A side wall of our spacecraft is a sandwich: a 2 mm aluminium outer skin on a 12 mm aluminium honeycomb core. It lacks its inner face, which is your part.

Measure from the wall's centre. The core is 980 wide and 570 high. Its round opening, 158.4 across, lies 35 above the centre. A thruster cup 158 across comes through from inside, and its collar, 177 across its flat face, is bonded to your part's inner surface. Cup and thrusters weigh 2 kg and see 10 g at launch, so 200 N can pull on that bond. The wall must be stiff, and every gram is launched. Yearly need: 8.

The inner face has one main task: to sit far enough from the outer skin to make the wall stiff. Thin sheet does that. With 0.5 mm, the sandwich's bending stiffness is proportional to (2 × 0.5 / 2.5) × 13.25² = 70, against 2³ / 12 = 0.67 for the outer skin alone, about a hundred times more. Going to 1 mm would raise it 1.7 times and double the liner's 0.72 kg.

I use 5052-H32, the usual aluminium sheet, so it expands with the core. It is laser cut to the core's 980 × 570, with 3 mm corner radii, and anodised for bonding. The opening is 158.4, which lets the cup through with 0.2 mm all round. That leaves the collar a bond 9.3 wide, or 4,900 mm². At 200 N it sees 0.04 MPa, so the adhesive has ample reserve.

CAD program (CadQuery, mm):

```python
"""Port wall liner."""

import cadquery as cq

FLOOR_Z = 300  # the wall's lower edge; this and PORT_Z are heights above the spacecraft's lowest point
BUS_HEIGHT = 630
WALL_LINER_T = 0.5
WALL_CORE = (980, 570)
PORT_D = 150
PORT_Z = 650
PORT_WALL = 4

PORT_AT = (0, PORT_Z - FLOOR_Z - BUS_HEIGHT / 2)

result = (
    cq.Workplane("XY")
    .rect(*WALL_CORE)
    .extrude(WALL_LINER_T)
    .edges("|Z")
    .fillet(3)
    .faces(">Z")
    .workplane(origin=(0, 0, 0))
    .pushPoints([PORT_AT])
    .hole(PORT_D + 2 * PORT_WALL + 0.4)
)
```
